A small mesh door on an outdoor animal house needs its latch-side upright. Heights are from the door's lower edge, widths from its free edge.

- The door is 254 mm high, with 2.8 mm of gap around it.
- Top and bottom rails, 30 mm high and 16 mm thick, meet it with shoulders 30 mm from the free edge. Their tenons are 15 mm long, 7.5 mm thick and 19 mm high, flush with the door's top and bottom edges.
- A barrel bolt's plate, 30 x 28 x 1.2 mm, lies on the front, centred at 127 mm. Its 2.5 x 12 mm screws are 7.5 and 22.5 mm across, at 117.5 and 136.5 mm high.
- Behind, a stop strip touches the first 10 mm of width, and stapled mesh covers everything beyond 16 mm.
- An animal pushing outward loads the bolt with up to 50 N.
- Wet and dry seasons; 5,000 a year.

The bolt plate needs a flat 30 mm face, so this is a 30 x 16 mm spruce bar, 254 mm long and running the full height of the door. Long grain in that direction keeps the door's height nearly constant in the wet.

Mortises 7.7 mm wide and 15.5 mm deep are routed from the inner edge and run out at both ends, to suit the flush tenons. They leave 14.5 mm of wood on the free side.

Four pilots, 1.7 mm in diameter and 11.5 mm deep, take the bolt's screws and stop 4.5 mm short of the back. The push at the bolt bends the bar between the rails: at the drilled section the stress stays below 3 MPa. The bar is cut and drilled in a jig, then painted.

The model, in CadQuery:

```python
"""House door stile."""

import cadquery as cq

RAIL_W = 30
FRAME_T = 16
EASE = 1
TENON_T = 7.5
MORTISE = 15.5
SLOT = TENON_T + 0.2  # a glued fit on a tenon
NIP = 0.6
FINE_PILOT = 1.7
LATCH_L = 12
TIP = 0.7
DOOR_H = 254
DOOR_SHOULDER = 11  # each tenon is cut back so far from its rail's inner edge
PLATE_T = 1.2
PLATE_HOLES = [(x, z) for x in (7.5, 22.5) for z in (-9.5, 9.5)]


def slot(start, end, depth, width=SLOT):
    """A routed groove or mortise along the inner edge; its round ends lie beyond start and end."""
    return (
        cq.Workplane("YZ", origin=(RAIL_W, 0, (start + end) / 2))
        .slot2D(end - start + width, width, 90)
        .extrude(-depth)
    )


def stile(height):
    """An upright with its outer edge on x = 0 and its front to -y; heights are given from the door's lower edge, z = 0."""
    return (
        cq.Workplane("XY")
        .box(RAIL_W, FRAME_T, height, centered=(False, True, False))
        .edges("|Z")
        .fillet(EASE)
    )


height = DOOR_H
latch_z = DOOR_H / 2
mortise_l = RAIL_W - DOOR_SHOULDER - NIP  # a mortise that runs out at the end of its stile

pilots = (
    cq.Workplane("XZ", origin=(0, -FRAME_T / 2, latch_z))
    .pushPoints(PLATE_HOLES)
    .circle(FINE_PILOT / 2)
    .extrude(-(LATCH_L - PLATE_T + TIP))
)

result = (
    stile(height)
    .cut(slot(0, mortise_l, MORTISE))
    .cut(slot(height - mortise_l, height, MORTISE))
    .cut(pilots)
)
```
